The cap closes the turning bell of a small brushless motor and joins its magnet ring to the shaft. Heights are from the motor's mounting face.

- Steel ring: 14 mm outside, 13 mm bore, top edge at 9.9 mm.
- Twelve magnets inside the ring, 2.4 mm wide, between radii of 5.7 and 6.48 mm, with their tops at 8.4 mm. They must end up evenly spaced and level.
- Shaft: 1.5 mm, with a knurled seat of 1.58 mm between 10.2 and 13 mm. A shim on the upper bearing touches the cap's underside at 10.2 mm.
- The stator inside is 11 mm across, and its windings reach 9 mm high. They need cooling air.
- A propeller hub 9.6 mm across and 5.5 mm high sits on top at 13 mm. Owners may add two M2 screws, 5 mm apart.
- The fixed bearing tube, 5 mm across, stands under these screws with its top at 9.9 mm.
- Torque up to 33 mN m; speed up to 54,200 rpm without a propeller, on a charged pack.

Quantity: 40,000 a year.

At this speed the cap must run true to the shaft and weigh little, so it is turned from 6061-T6. Spigot, recess and shaft hole are cut in one chucking, which keeps them concentric.

The spigot is 13.03 mm across, a 0.03 mm press in the steel ring. The ring lies outside the magnets and holds them against spin. The fit itself carries only 33 / 6.5 = 5 N at its rim.

The spigot runs on downwards as twelve fingers, 1.5 mm long. The slots between them are 2.45 mm wide and end at 8.4 mm, so each magnet is set in angle and height without a jig. Inside, the 11.7 mm bore clears the stator by 0.35 mm all round.

The roof is 2.8 mm thick. That gives length to the shaft's press seat and to the two M2 threads. These run right through, and the bearing tube stands only 0.3 mm below, so a screw that goes in deeper than the roof can jam the motor. Through the 5.5 mm hub the right screw is M2 x 8, which goes 2.5 mm into the cap; M2 x 10 would strike the tube. The owner's instructions must say so. Four 1.5 mm vents on a 10 mm circle lie mostly outside the propeller's hub and let air through.

The part in CadQuery (millimetres):

```python
"""Bell cap."""

import cadquery as cq

M2 = 2
SHAFT_D = 1.5
BELL_D, RING_BORE = 14, 13
RING_Z, RING_H = 3.3, 6.6
MOTOR_H = 13
CAP_SPIGOT, CAP_BORE, CAP_ROOF = 1.5, 11.7, 10.2
FINGER_L, MAGNET_PLAY = 1.5, 0.05  # the spigot runs on as twelve fingers, which space the magnets
CAP_CHAMFER = 0.7
CAP_PRESS = 0.03
VENT_PCD, VENT_D = 10, 1.5
PROP_SCREW_PITCH = 5  # T-mount: two M2, 5 mm apart
MAGNETS = 12
MAGNET_W = 2.4
LEAD_IN = 0.2


def turned(profile):
    """A solid of revolution about z from rows of radius and height."""
    return cq.Workplane("XZ").polyline(profile).close().revolve(360, (0, 0), (0, 1))


seam, spigot = RING_Z + RING_H, (RING_BORE + CAP_PRESS) / 2
foot = seam - CAP_SPIGOT - FINGER_L
cap = turned([(SHAFT_D / 2, CAP_ROOF), (CAP_BORE / 2, CAP_ROOF), (CAP_BORE / 2, foot), (spigot - LEAD_IN / 2, foot), (spigot, foot + LEAD_IN), (spigot, seam),
              (BELL_D / 2 - LEAD_IN / 2, seam), (BELL_D / 2, seam + LEAD_IN / 2), (BELL_D / 2, MOTOR_H - CAP_CHAMFER), (BELL_D / 2 - CAP_CHAMFER, MOTOR_H),
              (SHAFT_D / 2, MOTOR_H)])
magnet_slots = (
    cq.Workplane("XY", origin=(0, 0, foot))
    .polarArray(spigot, 0, 360, MAGNETS)
    .rect(3, MAGNET_W + MAGNET_PLAY)
    .extrude(FINGER_L)
)
cap = (
    cap.cut(magnet_slots)
    .faces(">Z").workplane(origin=(0, 0, MOTOR_H))
    .polarArray(VENT_PCD / 2, 45, 360, 4)
    .hole(VENT_D)
    .faces(">Z").workplane(origin=(0, 0, MOTOR_H))
    .rarray(PROP_SCREW_PITCH, 1, 2, 1)
    .hole(M2)
)

result = cap
```
